This is the main spring of a prosthetic foot. It carries the wearer from the ankle to the ball of the foot.

Datum: the floor under the shank's axis; x forward, z up.
- Ankle fitting: sits on top at z = 51, from x = -37 to 21 and 42 wide. Two M5 countersunk screws come up from below at x = -28, y = ±9.
- Sole plate: its upper face is at z = 5.16. Three M3 screws come up through it at x = 106, y = -13, 0 and 13, with nuts on top.
- A rubber cushion presses on the underside at z = 45, from x = -36 to -6, and must be free to part from it.
- Load: 1,800 N upward at x = 106, at every step for a 150 kg wearer.
- Room in the foot shell: 28 mm to each side at ankle height, 21 at the toe; x from -50 to 114.
- Damp, salty surroundings.
- 4,000 a year.

The spring has to drop from 51 mm at the ankle to 5 mm at the toe and flex at every step. A forged leaf in spring steel gives that S shape with the grain running along it, and lets the thickness vary: 6 mm at the root and 3 mm at the toe, since the bending moment falls toward the load.

Two arcs join the level ends. The steep middle is the worst place: 1,800 N x 48.5 mm = 87 N m on a section about 51 x 4.2 mm, or roughly 580 MPa. That calls for hardening and shot-peening, and a fatigue test.

The sides have 5 degrees of forging draft. The plan narrows toward toe and heel, with corners of 8 mm at the toe and, higher up the draft, about 4 mm at the heel. After forging, only the holes are cut: three of 3.4 mm at the toe, and two of 5.5 mm at the ankle, countersunk from below so that the heads stay clear of the cushion. Paint keeps off the damp.

The model, in FreeCAD:

```python
"""Keel."""

import math

import FreeCAD as App
import Part
from FreeCAD import Vector

COUNTERSINKS = {1.6: (1.8, 3), 3: (3.4, 6.72), 5: (5.5, 11.2)}  # hole and mouth for the heads of ISO 7046 (M1.6) and ISO 10642
SHELL_WALL = 2.5
SOLE_PLATE = 2.66
KEEL_TOP, KEEL_HEEL, KEEL_TOE, FORGE_DRAFT = 51, -37, 113, 5
KEEL_SEAT, KEEL_ROOT, KEEL_TIP = SHELL_WALL + SOLE_PLATE, 6, 3
KEEL_PLAN, KEEL_CORNER = [(KEEL_HEEL - 5, 22), (0, 29), (45, 29), (KEEL_TOE, 20)], 8  # x and half width at the sole, from where the draft narrows it
KEEL_BACK = [(17, KEEL_TOP), (98, KEEL_SEAT + KEEL_TIP)]
KEEL_BELLY = [(15.5, KEEL_TOP - KEEL_ROOT), (95.5, KEEL_SEAT)]
TOE_BOLTS, ANKLE_BOLTS = [(106, y) for y in (-13, 0, 13)], [(-28, y) for y in (-9, 9)]


def countersink(screw, places, depth):
    """Holes for countersunk screws, going up from the places."""
    hole, rim = COUNTERSINKS[screw]
    tools = []
    for place in places:
        tools.append(Part.makeCylinder(hole / 2, depth + 1, place))
        tools.append(Part.makeCone(rim / 2, hole / 2, (rim - hole) / 2, place))
    return tools


def leaf_plan(half, corner, z, inset=0):
    """The outline with rounded corners at height z, drawn in by inset."""
    points = [Vector(x, -y, z) for x, y in half] + [Vector(x, y, z) for x, y in half[::-1]]
    arcs = []
    for k, point in enumerate(points):
        before = point - points[k - 1]
        after = points[(k + 1) % len(points)] - point
        # directions of the outward normals of the two sides
        a = math.atan2(-before.x, before.y)
        b = a + (math.atan2(-after.x, after.y) - a) % (2 * math.pi)
        reach = corner / math.cos((b - a) / 2)
        middle = (a + b) / 2
        centre = point - Vector(math.cos(middle), math.sin(middle), 0) * reach
        arcs.append(Part.makeCircle(corner - inset, centre, Vector(0, 0, 1), math.degrees(a), math.degrees(b)))
    edges = []
    for arc, following in zip(arcs, arcs[1:] + arcs[:1]):
        edges += [arc, Part.makeLine(arc.Vertexes[-1].Point, following.Vertexes[0].Point)]
    return Part.Wire(edges)


def below_leaf(start, end):
    """All that lies under one face of the keel: two levels, and two arcs between them."""
    heel, toe = KEEL_HEEL - 30, KEEL_TOE + 30
    start, end = Vector(start[0], -50, start[1]), Vector(end[0], -50, end[1])
    middle = (start + end) * 0.5
    run, drop = middle.x - start.x, start.z - middle.z
    radius, angle = (run**2 + drop**2) / (2 * drop), math.atan2(drop, run)
    halfway = Vector(radius * math.sin(angle), 0, -radius * (1 - math.cos(angle)))
    upper = Part.Arc(start, start + halfway, middle).toShape()
    lower = Part.Arc(middle, end - halfway, end).toShape()
    rest = Part.makePolygon([
        end,
        Vector(toe, -50, end.z),
        Vector(toe, -50, -20),
        Vector(heel, -50, -20),
        Vector(heel, -50, start.z),
        start,
    ])
    side = Part.Face(Part.Wire([upper, lower] + rest.Edges))
    return side.extrude(Vector(0, 100, 0))


def keel_forging():
    bottom = KEEL_SEAT - 1
    inset = KEEL_TOP * math.tan(math.radians(FORGE_DRAFT))
    forging = Part.makeLoft([
        leaf_plan(KEEL_PLAN, KEEL_CORNER, bottom),
        leaf_plan(KEEL_PLAN, KEEL_CORNER, bottom + KEEL_TOP, inset),
    ], True, True)
    return forging.common(below_leaf(*KEEL_BACK)).cut(below_leaf(*KEEL_BELLY))


keel = keel_forging()
for x, y in TOE_BOLTS:
    keel = keel.cut(Part.makeCylinder(COUNTERSINKS[3][0] / 2, KEEL_TIP + 2, Vector(x, y, KEEL_SEAT - 1)))
for tool in countersink(5, [Vector(x, y, KEEL_TOP - KEEL_ROOT) for x, y in ANKLE_BOLTS], KEEL_ROOT):
    keel = keel.cut(tool)

result = keel
Part.show(result)
```
